A rover's suspension arm swings on a shaft through the hull's side, and this part ends its travel. Four are needed a year, and the same part should fit both sides. Measured from the shaft's axis and the side panel's outer face: a bearing housing's 80 mm spigot stands 8 mm out of the panel, and four M6 screws on a 100 mm circle, at 45° to the horizontal, come through from inside and end 6 mm out. They also have to hold that housing. The arm's inner face is 12 mm out. Its 8 mm hardened pin, at radius 62, reaches in to 1 mm from the panel and may swing ±20° about a line 40.5° below the horizontal, toward the rear. Once the arm is on its stop, 262 N at a wheel 765 mm from the shaft presses the pin sideways with 3.2 kN. Sand gets everywhere.

Since the M6 screws arrive from inside with nothing to hold them, the plate is also their nut. I make it 6 mm thick, so they fill its threads exactly and 6 mm stays free to the moving arm.

The pin runs in an arc slot 10 mm wide whose ends are the stops. It enters by 5 mm. Its 4 mm radius first touches the end's 5 mm radius along a line, so 3.2 kN beds it in until C45 steel, which yields at 340 MPa, carries it on 5 × 1.9 mm. That takes a dent of only 1.9² / 8 × (1/4 − 1/5) = 0.02 mm; aluminium would soon be dented deeper by repeated knocks.

The plate is a 116 mm disc with an 80.4 mm bore over the spigot. At radius 62 the slot would break out of the disc, so a lobe reaches to radius 75 and leaves 8 mm outside the slot. Between slot and nearest thread 4 mm remain. Everything goes straight through, so the outline is laser-cut, the four holes are tapped, and the plate turns over for the other side.

A slot of 8.2 mm would be too narrow. It would leave the pin 0.1 mm on each side, while the bore lets the plate sit 0.2 mm off the shaft's axis, so the pin could rub along the slot's flank, and sand could jam it. At 10 mm the pin has 1 mm on each side, and 0.8 mm with the plate off the axis. The centres of the slot's round ends lie at ±19.1°, so that the pin stops at ±20°.

The part in CadQuery (millimetres):

```python
"""Stop plate."""

import math
import cadquery as cq


def circle_of(radius, count, start=0, x=0, y=0):
    return at_angles(radius, [start + 360 * k / count for k in range(count)], x, y)


def at_angles(radius, angles, x=0, y=0):
    return [(x + radius * math.cos(math.radians(a)), y + radius * math.sin(math.radians(a))) for a in angles]


SLOT_PLAY = 2  # for sand, and for a plate that sits off the shaft's axis
ROCKER_Y, ROCKER_Z = 145, 487
BOGIE_Y, LEG_Z = 390, 278
ROCKER_RANGE = 20
AFT_ANGLE = math.degrees(math.atan2(LEG_Z - ROCKER_Z, BOGIE_Y - ROCKER_Y))
STOP_PIN_D = 8
ROCKER_STOP_R = 62
CARRIER_PILOT_D = 80
CARRIER_BOLTS = circle_of(50, 4, 45)
STOP_PLATE_D, STOP_PLATE_T = 116, 6


def arc_slot(radius, middle, swing, width, depth):
    """A round-ended slot along an arc about z, swing degrees to each side of middle."""
    start, end = middle - swing, middle + swing
    outer = at_angles(radius + width / 2, [start, middle, end])
    inner = at_angles(radius - width / 2, [start, middle, end])
    start_tip = at_angles(width / 2, [start - 90], *at_angles(radius, [start])[0])[0]
    end_tip = at_angles(width / 2, [end + 90], *at_angles(radius, [end])[0])[0]
    return (
        cq.Workplane("XY")
        .moveTo(*outer[0])
        .threePointArc(outer[1], outer[2])
        .threePointArc(end_tip, inner[2])
        .threePointArc(inner[1], inner[0])
        .threePointArc(start_tip, outer[0])
        .close()
        .extrude(depth)
    )


def stop_slot(radius, middle, swing, depth, pin_d=STOP_PIN_D):
    return arc_slot(radius, middle, swing, pin_d + SLOT_PLAY, depth)


plate = (
    cq.Workplane("XY")
    .circle(STOP_PLATE_D / 2)
    .extrude(STOP_PLATE_T)
    .union(arc_slot(ROCKER_STOP_R - 2, AFT_ANGLE, ROCKER_RANGE, 30, STOP_PLATE_T))
    .faces(">Z")
    .workplane(origin=(0, 0, 0))
    .hole(CARRIER_PILOT_D + 0.4)
    .pushPoints(CARRIER_BOLTS)
    .hole(6)
    .cut(stop_slot(ROCKER_STOP_R, AFT_ANGLE, ROCKER_RANGE - math.degrees(SLOT_PLAY / 2 / ROCKER_STOP_R), STOP_PLATE_T))  # the pin meets the ends at ROCKER_RANGE
)

result = plate
```
